Please design the upright that carries a welding robot's rail beam. Two stand in line under each beam, 1,500 mm apart, and we need 600 a year.

Datum is the top of the 20 mm foot plate. The beam's underside lies 910 mm above it. Inside the beam, two 8 mm bulkheads stand across the rail, 46 mm to each side of the upright's axis; their load should go straight down. Along the rail, a 40 mm square brace meets each side at 45°, 260 mm below the top. The joints are never undone.

In an emergency stop one upright may see 9 kNm of bending across the rail, with 14 kN of weight. During a weld the drives change the moment on the pair by up to 1.2 kNm, and that change may tilt their tops by 1 mrad at most. The floor strip is 400 mm deep. It stands indoors.

Bending across the rail decides the section, and the bulkheads decide where its walls lie. A 100 mm square tube with 8 mm walls has its wall centres 46 mm from the axis, right under the bulkheads.

With its rounded corners the tube has a section modulus of about 76,000 mm³, so 9 kNm gives 118 MPa. The weight adds about 5 MPa. S235 bears that with nearly half in hand.

Tilt is the tighter limit: 1,225,000 × 910 / (210,000 × 2 × 3,800,000) = 0.7 mrad for the pair.

Square tube also gives the braces flat faces to weld to. It is sawn square to 910 mm and needs no holes, since feet, braces and beam are all welded on. A built-up box of plates would add four long seams for the same section.

CAD program (CadQuery, mm):

```python
"""Column. z = 0 is the underside of the foot plate, 20 mm below the brief's datum."""

import cadquery as cq

J1_HEIGHT = 1590

BEAM_Y = (-660, 340)
COLUMN = 100
COLUMN_WALL = 8
SOLE = 20
COLUMN_TOP = J1_HEIGHT + BEAM_Y[0]


def square_tube(side, wall, length):
    outer = cq.Workplane("XY").rect(side, side).extrude(length).edges("|Z").fillet(2 * wall)
    bore = cq.Workplane("XY").rect(side - 2 * wall, side - 2 * wall).extrude(length).edges("|Z").fillet(wall)
    return outer.cut(bore)


column = square_tube(COLUMN, COLUMN_WALL, COLUMN_TOP - SOLE).translate((0, 0, SOLE))

result = column
```
